A thermal imager on an outdoor robot looks through a brittle germanium pane, 56 mm across and 3 mm thick, which this part holds in the housing's front plate. The pane lies on an O-ring of 1.5 mm cord in a seat 4.2 mm deep; in front of that seat the plate has a recess 87 mm across and 4 mm deep, with three M3 threads on a 72 mm circle. The imager needs a clear view 46 mm across, nothing may stand out of the recess, the pane must be replaceable, and 200 are made a year.

The pane must be pressed evenly and come out again, so a screwed ring holds it rather than glue. It is 86 mm outside, 46 mm inside and 4 mm thick, and fills the recess flush. It overlaps the pane's edge by 5 mm all round. When it is screwed down flat, the O-ring is left 1.2 mm of its 1.5 mm, a squeeze of a fifth, whatever the screws' torque.

The M3 screws are countersunk, so nothing stands out. A 2.5 mm chamfer on the inner front edge opens the view to the sides and lets water run off the pane.

I turn it from 6061-T6 bar and part it off, so that bore, outside and chamfers are cut in one clamping. Black anodising protects it and cuts reflections.

The part in build123d (millimetres):

```python
"""Window ring."""

from build123d import *

WINDOW_D = 86
WINDOW_T = 4
GERMANIUM_CLEAR = 46
RETAINER_CIRCLE = 72
CLEAR = {3: 3.4, 4: 4.5, 5: 5.5, 6: 6.6, 8: 9}
HIGH = (Align.CENTER, Align.CENTER, Align.MAX)


def outline(corners, plane=Plane.XY):
    """A polygon; a corner's third number is its radius."""
    area = sum(a[0] * b[1] - a[1] * b[0] for a, b in zip(corners, [*corners[1:], corners[0]]))
    with BuildSketch(plane) as sketch:
        Polygon(*[c[:2] for c in (corners if area > 0 else corners[::-1])], align=None)
        for x, y, radius in (c for c in corners if len(c) > 2):
            fillet(sketch.vertices().sort_by_distance((x, y, 0))[0], radius)
    return sketch.sketch


def half_section(corners):
    """What a turned piece is revolved from: (radius, z); a corner's third number is its chamfer."""
    points = []
    for before, corner, after in zip([corners[-1], *corners], corners, [*corners[1:], corners[0]]):
        here = Vector(*corner[:2])
        points += [here + (Vector(*other[:2]) - here).normalized() * corner[2] for other in (before, after)] if len(corner) > 2 else [here]
    return outline([(p.X, p.Y) for p in points], Plane.XZ)


def holes(places, diameter, depth):
    """Holes that go down the z of each place."""
    with Locations(*places):
        Cylinder(diameter / 2, depth, align=HIGH, mode=Mode.SUBTRACT)


def countersunk(places, size, depth):
    """Seats for ISO 10642 screws."""
    holes(places, CLEAR[size], depth)
    with Locations(*places):
        Cone(size / 2, 1.12 * size, 0.62 * size, align=HIGH, mode=Mode.SUBTRACT)


def circle_of(diameter, count, z=0, turn=0):
    return [Rot(0, 0, turn + 360 * k / count) * Pos(diameter / 2, 0, z) for k in range(count)]


def down(places, by):
    return [place * Pos(0, 0, -by) for place in places]


RETAINER_HOLES = circle_of(RETAINER_CIRCLE, 3, 0, 90)

with BuildPart() as ring:
    revolve(half_section([(GERMANIUM_CLEAR / 2, 0), (WINDOW_D / 2, 0), (WINDOW_D / 2, WINDOW_T, 0.4), (GERMANIUM_CLEAR / 2, WINDOW_T, 2.5)]), Axis.Z)
    countersunk(down(RETAINER_HOLES, -WINDOW_T), 3, WINDOW_T)

result = ring.part
```
